All current returning to a drone's battery passes through this conductor: about 185 A in hover and 640 A for seconds at full thrust. From the middle of the row of leads, the battery socket's M8 terminal is at (15, −51) mm. Four motor leads with M5 lugs, 12 mm wide, land at X ±68 and ±92, and two small feeds with M5 lugs, 9 mm wide, at X −6 and −18, all at Y 0. Two plastic posts at (±30, 0) support it by 3.5 mm tapping screws. The bay is closed, but damp can get in. We build 400 craft a year, with one in each.

A cable would need a heavy lug at the terminal and a separate block for six leads. One flat copper bar does both jobs and bolts straight to the socket.

The row is 208 × 15 mm and 6 mm thick, a section of 90 mm². Half the current comes from each side. At an M5 hole 60 mm² remains, so 320 A gives 5.3 A/mm² at full thrust and about 1.5 in hover. The stem to the terminal takes the whole current. It is 20 mm wide, 120 mm² in section, and also reaches 5.3 A/mm².

Six millimetres also gives the M5 threads more than seven turns, so no nuts are needed behind the bar. The terminal hole is 8.4 mm and the post holes 4 mm, which lets the bar settle on the socket without strain. The outline is laser cut flat, with 3 mm corners, and tinned so that damp does not spoil the contacts.

The part in build123d (millimetres):

```python
"""Return bar."""

from build123d import *

CLEAR = {3: 3.4, 4: 4.5, 5: 5.5, 6: 6.6, 8: 8.4}
PLUG_BLADE = (15, 21.6, 6)
TERMINAL_X, TERMINAL_Y, STEM_W = PLUG_BLADE[0], 327, 20  # the bar is bolted straight to the socket
BUS_Y = (350, 378)
BUS_SIZE = (208, 15, 6)
BUS_LUGS = (-92, -68, 68, 92)
BUS_SCREW_X = 30
FEED_LUGS = (-18, -6)
pole = 1

x, reach = TERMINAL_X * (1 if pole else -1), TERMINAL_Y - BUS_Y[pole]
with BuildPart() as bar:
    with BuildSketch():
        RectangleRounded(*BUS_SIZE[:2], 3)
        with Locations((x, 0)):
            RectangleRounded(STEM_W, 9 - reach, 3, align=(Align.CENTER, Align.MAX))
        with Locations(*[(x, 0) for x in (*BUS_LUGS, *FEED_LUGS)]):
            Circle(2.5, mode=Mode.SUBTRACT)
        with Locations((BUS_SCREW_X, 0), (-BUS_SCREW_X, 0)):
            Circle(2, mode=Mode.SUBTRACT)
        with Locations((x, reach)):
            Circle(CLEAR[8] / 2, mode=Mode.SUBTRACT)
    extrude(amount=BUS_SIZE[2])

result = bar.part
```
